Pumping a handle turns a camshaft, on which two equal cams draw back a spring-loaded lever. When the shaft is released, the lever flies home and closes a circuit breaker. Design the cam. Positions are from the camshaft's axis, seen from the right with the front at the left; the shaft turns anticlockwise.

- Lever pivot: 29 mm in front, 33 mm above. Each cam has a roller of 16 mm diameter and 6 mm width, on a 30 mm arm.
- Lever at rest: roller centre 22.5 mm in front, 3.7 mm above. It may overshoot 6° toward the cam.
- The lever must be back by at least 33.8° when a latch stops the shaft at 326°. Pumping ends at 325°; the springs must do the rest.
- Spring torque on the lever: 25 N m, rising to 54 N m. Roller load: 0.92 kN each.
- Shaft torque: 7 N m at most.
- Shaft seat: 17 mm, with flats 14 mm apart, level at 0°.
- Free radius: 34.8 mm.
- 8000 a year.

The track has four jobs in one turn.

- Clear: the base radius is 12 mm, so an overshooting lever only just reaches it.
- Draw: from 10° to 318° the track rises to a radius of 33 mm. An even rise would ask 54 N m × 41.4° / 308° = 7.3 N m at the end. The rise therefore starts steeper and ends at 55 % of the even slope, which brings that down to 4 N m; the most is now 5.9 N m, about halfway up.
- Hold: past the peak the track falls again, 1° of lever for 8° of shaft. The springs now push the shaft on against its latch, with 54 / 8 = 6.7 N m, and the lever is still 0.6° further back than needed.
- Release: after a tip rounded to 2.5 mm, the face drops straight toward the axis and the roller is free.

The cam is 6 mm thick, like the roller. It is blanked from 16MnCr5 and its track is milled, held by two 5.5 mm holes. Case-hardening to 60 HRC bears the roller's line contact. The flatted bore has 0.1 mm of play across its flats.

The model, in OpenSCAD:

```openscad
// Charging cam, centred on the camshaft's axis. The points below are [rearward, up] from a datum 3 in front of that axis and 100 below it.
// The lever works a toggle linkage between TRIP and MAIN, which sets how far back it must be drawn.

$fn = 96;

O = [0, 0];
M5_HOLE = 5.5;
MAIN = [44, 200];
CAMSHAFT = [3, 100];
DRIVE = [-26, 133];
TRIP = [19, 188];
CRANK_R = 32;
CRANK_OPEN = -84;
TRIP_R = 40;
TRIP_SET = 254;
SHORT_LINK = 32;
LONG_LINK = 43.5;
CAM_T = 6;
CAM_SEAT = [17, 14];
ROLLER_R = 8;
ROLLER_ARM = 30;
CAM_BASE = 12;
// the rollers park 11 degrees short of the rounded tips
CAM_DWELL = 10;
CAM_PEAK = 318;
CAM_LATCH = 326;
CAM_TIP = 337;
CAM_TIP_R = 2.5;
CAM_FOOT_R = 4.5;
// at the peak and at the latch the cams hold the drive lever so much further back than it must be
OVERDRAW = 1.6;
PARKED = 0.6;
// at rest on its buffers the drive lever has pushed the toggle's knee, where its two links meet, so far past centre, and it can swing on so far before its rollers reach the cams
KNEE_PAST = 1.5;
OVERRUN = 6;
eps = 0.01;

function polar(p, r, a) = p + r * [cos(a), sin(a)];

function bearing(p, q) = atan2(q[1] - p[1], q[0] - p[0]);

function swung(p, pivot, a) = polar(pivot, norm(p - pivot), bearing(pivot, p) + a);

// The joint of a link r from p and a link s from q, left (1) or right (-1) of p to q.
function meet(p, r, q, s, hand) =
    let (d = norm(q - p))
    polar(p, r, bearing(p, q) + hand * acos((r * r + d * d - s * s) / (2 * r * d)));

CAM_HOLES = [for (a = [230, 300]) polar(O, 17, a)];  // from the camshaft's axis; they hold the cam while its track is milled
TOGGLE_SET = polar(TRIP, TRIP_R, TRIP_SET);
CRANK_PIN = polar(MAIN, CRANK_R, CRANK_OPEN);
CRANK_CLOSED = meet(MAIN, CRANK_R, TOGGLE_SET, SHORT_LINK + LONG_LINK, 1);
TOGGLE_LINE = bearing(TOGGLE_SET, CRANK_CLOSED);
KNEE_CHARGED = meet(TOGGLE_SET, SHORT_LINK, CRANK_PIN, LONG_LINK, -1);
FIRED = bearing(DRIVE, polar(TOGGLE_SET, SHORT_LINK, TOGGLE_LINE + KNEE_PAST));
DRIVE_TURN = FIRED - bearing(DRIVE, KNEE_CHARGED);
ROLLER = swung(meet(DRIVE, ROLLER_ARM, CAMSHAFT, CAM_BASE + ROLLER_R, -1), DRIVE, -OVERRUN);

// How far the cam has drawn the drive lever back from its buffers; the rise eases off as the spring stiffens.
function drive_lever_turn(cam) =
    cam > CAM_PEAK
        ? DRIVE_TURN + PARKED + (OVERDRAW - PARKED) * (CAM_LATCH - cam) / (CAM_LATCH - CAM_PEAK)
        : let (t = max(cam - CAM_DWELL, 0) / (CAM_PEAK - CAM_DWELL))
          (DRIVE_TURN + OVERDRAW + OVERRUN) * t * (1.45 - 0.45 * t) - OVERRUN;

function roller_at(cam) = swung(swung(ROLLER, DRIVE, -drive_lever_turn(cam)), CAMSHAFT, -cam);

function cam_point(cam) =
    polar(roller_at(cam), ROLLER_R, bearing(roller_at(cam - 0.1), roller_at(cam + 0.1)) - 90);

// The rise: a cubic spline through points on the cam's track.
N = 24;
STEPS = 12;  // facets between two points
rise = [for (k = [0 : N]) cam_point(CAM_DWELL + (CAM_PEAK - CAM_DWELL) * k / N)];

function run(i) = i == 0 ? 0 : run(i - 1) + norm(rise[i] - rise[i - 1]);
t = [for (i = [0 : N]) run(i)];

function chord(i, j) = (rise[j] - rise[i]) / (t[j] - t[i]);

// The slope at an end, from the cubic through the four points there; s steps inwards.
function end_slope(i, s) =
    let (
        j = i + s, k = i + 2 * s, l = i + 3 * s,
        a = chord(i, j), b = chord(j, k), c = chord(k, l),
        ab = (b - a) / (t[k] - t[i]),
        bc = (c - b) / (t[l] - t[j]),
        abc = (bc - ab) / (t[l] - t[i])
    )
    a + ab * (t[i] - t[j]) + abc * (t[i] - t[j]) * (t[i] - t[k]);

// Slopes that keep the curvature continuous: elimination, then back substitution.
function sweep(i) =
    i == 0 ? [0, end_slope(0, 1)] :
    let (
        last = sweep(i - 1),
        g = t[i] - t[i - 1],
        h = t[i + 1] - t[i],
        d = 2 * (g + h) - h * last[0]
    )
    [g / d, (3 * (h * chord(i - 1, i) + g * chord(i, i + 1)) - h * last[1]) / d];
sweeps = [for (i = [0 : N - 1]) sweep(i)];

function slope(i) = i == N ? end_slope(N, -1) : sweeps[i][1] - sweeps[i][0] * slope(i + 1);
slopes = [for (i = [0 : N]) slope(i)];

function spline_point(i, u) =
    let (h = t[i + 1] - t[i], v = 1 - u)
    rise[i] * v * v * (1 + 2 * u) + rise[i + 1] * u * u * (3 - 2 * u)
        + h * u * v * (slopes[i] * v - slopes[i + 1] * u);

// The centre of the circle through three points.
function centre(a, b, c) =
    let (p = b - a, q = c - a, pp = p * p, qq = q * q)
    a + [q[1] * pp - p[1] * qq, p[0] * qq - q[0] * pp] / (2 * cross(p, q));

// The shorter arc about c from bearing a to bearing b.
function arc(c, r, a, b) =
    let (turn = (b - a + 540) % 360 - 180, n = ceil($fn * abs(turn) / 360) + 1)
    [for (k = [0 : n]) polar(c, r, a + turn * k / n)];

tip = cam_point(CAM_TIP);
foot = polar(CAMSHAFT, CAM_BASE, bearing(CAMSHAFT, tip));
back = bearing(foot, tip);  // the straight back of the lobe

// The centre of a fillet: so far left of the back, and d from c.
function fillet_centre(left, c, d) =
    let (
        u = [cos(back), sin(back)],
        q = polar(foot, left, back + 90),
        v = q - c,
        b = v * u
    )
    q + u * (sqrt(b * b - v * v + d * d) - b);

top_c = centre(rise[N], cam_point((CAM_PEAK + CAM_TIP) / 2), tip);
top_r = norm(tip - top_c);
base_c = centre(foot, cam_point(0), rise[0]);
base_r = norm(foot - base_c);
tip_c = fillet_centre(CAM_TIP_R, top_c, top_r - CAM_TIP_R);
foot_c = fillet_centre(-CAM_FOOT_R, base_c, base_r + CAM_FOOT_R);

module outline() {
    polygon(concat(
        [for (i = [0 : N - 1], k = [0 : STEPS - 1]) spline_point(i, k / STEPS)],
        arc(top_c, top_r, bearing(top_c, rise[N]), bearing(top_c, tip_c)),
        arc(tip_c, CAM_TIP_R, bearing(top_c, tip_c), back - 90),
        arc(foot_c, CAM_FOOT_R, back + 90, bearing(foot_c, base_c)),
        arc(base_c, base_r, bearing(base_c, foot_c), bearing(base_c, rise[0]))
    ));
}

// A bore that slides onto a seat with two driving flats.
module flatted_bore(d, flats) {
    intersection() {
        circle(d = d + 0.1);
        square([2 * d, flats + 0.1], center = true);
    }
}

rotate([90, 0, 90])
    difference() {
        linear_extrude(CAM_T, center = true)
            translate(-CAMSHAFT) outline();
        linear_extrude(CAM_T + 2 * eps, center = true) {
            flatted_bore(CAM_SEAT[0], CAM_SEAT[1]);
            for (c = CAM_HOLES)
                translate(c) circle(d = M5_HOLE);
        }
    }
```
